- Rear wall of a gas burner's air box. It carries the box, about 20 kg with the burner, on the side of a fan housing.
- Measured from the fan shaft's axis, x across and z up.
- Threads in the fan housing, M6: (±308, 220), (±255, -60), (±180, -150). The bolts go in from the burner's side and pass spacers 12.7 across, which hold the wall 45 off the housing.
- The box's side wall stands on this piece. Its inside runs from (±290, 403) down to (±290, 35), then in to (±130, -150), and across. It is 1.9 thick.
- An air duct, 240 outside, passes through on the shaft's axis.
- Warm air at about 80 °C, radiant heat from the flame, damp when idle.
- Vertical jolts of 2 g in transport.
- Quantity: 200 a year.

The wall has to seal the box and also hang it, with every bolt reachable from the front. So the plate runs out past the box wherever a bolt sits. Below, it stays wide where the side wall slants in, which leaves flat corners for four bolts. Above, two ears widen it to 640 mm, and their bolts stand 16 mm outside the wall.

It is flat DC01 sheet, 1.9 mm, laser-cut and painted heat-resistant after welding. No bends are needed, since the welded side wall stiffens it. Along the upper sides a 5 mm margin outside that wall gives room for a fillet weld.

The duct's hole is 240.3, so the laser cut itself centres the duct. At 2 g the box pulls with about 392 N, some 150 mm out from the housing. Over 370 mm between top and bottom bolts, that is 159 N on the upper pair.

The part in FreeCAD (millimetres):

```python
"""Box back. Here z counts from the ground, so the fan shaft's axis lies at z = 780."""

import FreeCAD as App
import Part
from FreeCAD import Vector

T19 = 1.9
CLEAR = {3: 3.4, 4: 4.5, 5: 5.5, 6: 6.6, 8: 9, 10: 11}  # clearance holes, ISO 273
FAN_Z = 780
INLET_D = 240
BOX_X = 290
BOX_TOP = 1183
BOX_BOTTOM = 630
BOX_STAY, BOX_EAR = (308, 1000), 12
BOX_BOLTS = [(s * x, z) for s in (-1, 1) for x, z in (BOX_STAY, (255, 720), (180, 630))]
Y = Vector(0, 1, 0)


def drill(shape, d, points, way, depth=20):
    """Holes along way, each reaching half the depth to either side of its point."""
    return shape.cut([Part.makeCylinder(d / 2, depth, Vector(*p) - way * (depth / 2), way) for p in points])


def both_sides(half):
    return half + [(-x, z) for x, z in half[::-1]]


def along_y(points, ys, r):
    """Extrudes a section drawn in x and z, its corners rounded."""
    corners = [Vector(x, ys[0], z) for x, z in points]
    solid = Part.Face(Part.makePolygon(corners + corners[:1])).extrude(Y * (ys[1] - ys[0]))
    middle = (ys[0] + ys[1]) / 2
    return solid.makeFillet(r, [e for e in solid.Edges if abs(e.CenterOfMass.y - middle) < 0.01])


BOX_RIM, LID_Z = BOX_X + 7, BOX_TOP + T19

plate = along_y(both_sides([(BOX_RIM, LID_Z + 4), (BOX_RIM, 735), (180, BOX_BOTTOM - 22)]), (0, T19), 4)
ear_x, ear_z = BOX_STAY[0] + BOX_EAR, 5 * BOX_EAR / 2
ears = along_y(both_sides([(ear_x, BOX_STAY[1] + ear_z), (ear_x, BOX_STAY[1] - ear_z)]), (0, T19), BOX_EAR)  # upper ears
plate = plate.fuse(ears).removeSplitter()
plate = drill(plate, INLET_D + 0.3, [(0, 0, FAN_Z)], Y)
plate = drill(plate, CLEAR[6], [(x, 0, z) for x, z in BOX_BOLTS], Y)

result = plate
Part.show(result)
```
